- Closes one side of a drone's camera turret, over a bearing or motor and its wires. The same piece must fit left and right.
- Datum: the tilt axis, measured outward from the turret's middle.
- A drum 112 mm across tilts beside it; its side face is at 43 mm.
- The fixed leg that carries it has its outer face at 47.5 mm, with M2.5 threads 47 mm before and behind the axis, in sheet 2.5 mm thick.
- That leg is 24 mm wide and comes in from above. Wires 2.5 mm thick come in through an 8 mm wide slot in the leg, which ends 38 mm above the axis; from there they follow its outside and bow out to 63 mm.
- A neck closes the space from 58 mm above the axis.
- A knock of 50 N may hit it from the side.
- 50 a year, painted.

The cover has to clear wires at 63 mm and still look like part of the drum. So it starts at the drum's 112 mm diameter, 1 mm from the turning face, and narrows as a cone to a flat at 70 mm. Inside, about 6 mm stays free over the wires.

It is printed in PA12 with 1.1 mm walls, face up, so that the cone comes out round. Two sunk bosses with 2.5 mm floors sit on the leg's threads. An M2.5 x 5 screw then has 2.5 mm of thread, the sheet's full thickness.

A notch of 25.5 mm at the top lets leg and wires in. Notch and bosses are symmetrical fore and aft, so the piece turned round fits the other side. The thin flat is its weak spot under a knock on a small area, and is to be tested.

The model, in CadQuery:

```python
"""Cheek. The right one; the left is the same piece, turned about z."""

import cadquery as cq

SIDES = (-1, 1)  # before and behind the axis
CLEAR = {2: 2.4, 2.5: 2.9, 3: 3.4}  # clearance holes
DRUM_R = 56
DRUM_HALF = 43
DRUM_WALL = 1.1
COVER_FLOOR = 2.5
CHEEK_GAP, CHEEK_EDGE, CHEEK_FACE, CHEEK_FACE_R, CHEEK_SCREW_R, CHEEK_BORE = 1, 54, 70, 31, 47, 7.5
SHEET_T = 2.5
FORK_HALF = 45
FORK_W = 24


def turned(points):
    """A solid turned about y, from (radius, height) corners."""
    return cq.Workplane("XY").polyline(points).close().revolve(360, (0, 0, 0), (0, 1, 0))


def screws(y, radius, height):
    """Cylinders along y at the two screws, starting from height y."""
    return (
        cq.Workplane("ZX", origin=(0, y, 0))
        .pushPoints([(0, s * CHEEK_SCREW_R) for s in SIDES])
        .circle(radius)
        .extrude(height)
    )


edge, seat = DRUM_HALF + CHEEK_GAP, FORK_HALF + SHEET_T
room = turned([
    (0, edge),
    (DRUM_R - DRUM_WALL, edge),
    (DRUM_R - DRUM_WALL, CHEEK_EDGE - 0.7),
    (CHEEK_FACE_R - 0.4, CHEEK_FACE - DRUM_WALL),
    (0, CHEEK_FACE - DRUM_WALL),
]).cut(screws(seat, CHEEK_BORE / 2 + DRUM_WALL, 30))

cheek = (
    turned([(0, edge), (DRUM_R, edge), (DRUM_R, CHEEK_EDGE), (CHEEK_FACE_R, CHEEK_FACE), (0, CHEEK_FACE)])
    .edges("%CIRCLE").edges("not <Y").fillet(2)
    .cut(room)
    .cut(screws(seat + COVER_FLOOR, CHEEK_BORE / 2, 30))
    .cut(screws(seat, CLEAR[2.5] / 2, COVER_FLOOR))
)
# the fork's leg and the wires come in at the top
cheek = cheek.cut(
    cq.Workplane("XY").box(FORK_W + 1.5, 2 * (seat + 2 - edge), 10).translate((0, edge, DRUM_R))
)

result = cheek
```
